- Purpose: closes a cable window in a robot's lower arm and holds the grommet that grips the harness.
- The window is 66 × 44 mm with 20 mm corners. It lies in the middle of a milled recess, 98 × 60 mm with 10 mm corners.
- The grommet is split. It needs a round hole of 34 mm in the window's centre, and a wall 3 mm thick.
- The harness is 25 mm thick and already has its plugs on, which don't pass the hole.
- The harness flexes outside and tugs lightly on the grommet.
- Spatter and dust, IP54. The arm's hollow behind the window holds only the harness, and has a drain hole.
- 600 windows a year to close.

The plugs won't go through a 34 mm hole, so the plate has to close round the harness from both sides. I split it across the middle of the hole. Both halves are the same piece, turned round, so there is one drawing and one stock item, 1,200 a year.

The grommet asks for a 3 mm wall, which settles the sheet. DC01 is laser-cut flat, with no bends, and painted.

Together the halves measure 96 × 58 mm. That leaves 1 mm all round in the recess and covers the window by 15 mm at the ends and 7 mm at the sides. Each half stops 0.06 mm short of the centre line. Paint and the laser's tolerance can use that up, but the screw holes let each half move out by 0.25 mm, so the pair still lies flat.

Two 4.5 mm holes per half, 80 mm apart, take M4 screws outside the window. With two screws, each half stays put while the other is fitted.

There is no gasket. The seam is 0.12 mm wide, or about 0.6 mm with both halves pushed out, so a little dust and water can get in. IP54 allows that where it does no harm, and here it meets only sheathed cables in a hollow that drains.

The part in build123d (millimetres):

```python
"""Harness plate."""

import math
from functools import cache
from build123d import *

UP = (0, 0, 1)
FAR = (0, 1, 0)
FRONT = (1, 0, 0)
STOCK = 2.5  # on cast faces that are machined
LEAD_IN = 0.5
FIT = 0.06
CLEARANCE = {3: 3.4, 4: 4.5, 5: 5.5, 6: 6.6, 8: 9, 10: 11, 12: 13.5}
LOOM_D = 25  # the harness in its braided sleeve


def facing(point, out):
    """The plane at a point that looks along out."""
    return Plane(point, x_dir=FAR if abs(out[0]) > 0.5 else FRONT, z_dir=out)


HARNESS_PLATE, HARNESS_PLATE_T, HARNESS_SCREWS, HARNESS_GROMMET = (96, 58, 9), 3, (80, 36), (LOOM_D, 34, 40)


def at_y(y):
    return Plane.XZ.offset(-y)


def at_z(z):
    return Plane.XY.offset(z)


def loop(circles, inset=0):
    """The face inside a string drawn counter-clockwise round circles (u, v, radius); a negative radius is a hollow."""
    rings = [(Vector(u, v), r - inset) for u, v, r in circles]
    pairs = list(zip(rings, rings[1:] + rings[:1]))
    normals = [math.atan2((b - a).Y, (b - a).X) - math.acos((r - s) / (b - a).length) for (a, r), (b, s) in pairs]
    point = lambda centre, radius, angle: centre + Vector(math.cos(angle), math.sin(angle)) * radius
    sides = []
    for k, ((a, r), (b, s)) in enumerate(pairs):
        sweep = (normals[k] - normals[k - 1]) % math.tau - (math.tau if r < 0 else 0)
        sides.append(Edge.make_three_point_arc(*(point(a, r, normals[k] - sweep * part) for part in (1, 0.5, 0))))
        sides.append(Edge.make_line(point(a, r, normals[k]), point(b, s, normals[k])))
    return Face(Wire(sides))


def outline(corners, inset=0):
    """The face inside corners (u, v, radius), counter-clockwise, moved in by inset."""
    circles = []
    for before, (u, v, radius), after in zip(corners[-1:] + corners, corners, corners[1:] + corners[:1]):
        a, b = (Vector(u, v) - Vector(before[:2])).normalized(), (Vector(after[:2]) - Vector(u, v)).normalized()
        turn = math.atan2(a.cross(b).Z, a.dot(b))
        radius = max(radius - inset, 1) if turn > 0 else min(-radius - inset, -1)
        centre = Vector(u, v) + Vector(-(a + b).Y, (a + b).X).normalized() * ((radius + inset) / math.cos(turn / 2))
        circles.append((centre.X, centre.Y, radius))
    return loop(circles)


def oblong(size, at=(0, 0)):
    wide, high, radius = size
    return [(at[0] + u * wide / 2, at[1] + v * high / 2, radius) for u, v in ((-1, -1), (1, -1), (1, 1), (-1, 1))]


def grid(pitches, at=(0, 0)):
    return [corner[:2] for corner in oblong((*pitches, 0), at)]


def disc(radius, at=(0, 0)):
    return Face(Wire.make_circle(radius, Plane((*at, 0))))


def section(profile):
    return Face(Wire.make_polygon([(r, 0, z) for r, z in profile]))


def cutters(cut):
    """What one of the cuts takes away, with its mouth at the origin."""
    plug = lambda d, low, high: Solid.make_cylinder(d / 2, high - low, Plane((0, 0, low)))
    r, over = cut.d / 2, cut.above + 0.5
    if cut.kind == "face":
        return Solid.make_box(*cut.size[:2], cut.above, Plane((-cut.size[0] / 2, -cut.size[1] / 2, 0)))
    if cut.kind == "spigot":  # a ring faced off round a spigot
        return Solid.revolve(section([(cut.cored / 2, 0), (r, 0), (r, over), (cut.cored / 2 - LEAD_IN - 0.5, over), (cut.cored / 2, cut.above - LEAD_IN)]), 360, Axis.Z)
    if cut.kind == "seat":
        return Solid.revolve(section([(0, -cut.depth), (r, -cut.depth), (r, -LEAD_IN), (r + LEAD_IN + 0.2, 0.2), (0, 0.2)]), 360, Axis.Z)
    if cut.kind == "back":  # faced from behind, through a bore
        return plug(cut.d, -cut.depth - 2 * STOCK, -cut.depth)
    if cut.kind == "tap" and not cut.through:
        core, floor = r - cut.pitch / 2, -cut.depth - 3 * cut.pitch
        return Solid.revolve(section([(0, floor), (core, floor), (core, -cut.depth), (r, -cut.depth), (r, over), (0, over)]), 360, Axis.Z)
    if cut.size:
        return Solid.extrude(at_z(-cut.depth) * outline(oblong(cut.size)), (0, 0, cut.depth + over))
    return plug(cut.d, -cut.depth - 0.5 * cut.through, over)


def machine(cuts):
    for cut in cuts:
        add([facing(point, cut.out) * cutters(cut) for point in cut.points], mode=Mode.SUBTRACT)


def holes(points, m):
    return [disc(CLEARANCE[m] / 2, point) for point in points]


HARNESS_OPENINGS = holes(grid(HARNESS_SCREWS)[2:], 4)


@cache
def harness_plate_face():
    """One of two halves, which close round the grommet of a harness that has its plugs on."""
    with BuildSketch() as half:
        add(outline(oblong(HARNESS_PLATE)))
        Circle(HARNESS_GROMMET[1] / 2, mode=Mode.SUBTRACT)
        split(bisect_by=at_y(FIT), keep=Keep.BOTTOM)
    return half.face()


face = harness_plate_face()
thickness = HARNESS_PLATE_T
openings = HARNESS_OPENINGS
cuts = ()

with BuildPart() as piece:
    extrude(face, amount=thickness, dir=UP)
    for opening in openings:
        extrude(opening, amount=thickness, dir=UP, mode=Mode.SUBTRACT)
    machine(cuts)

result = piece.part
```
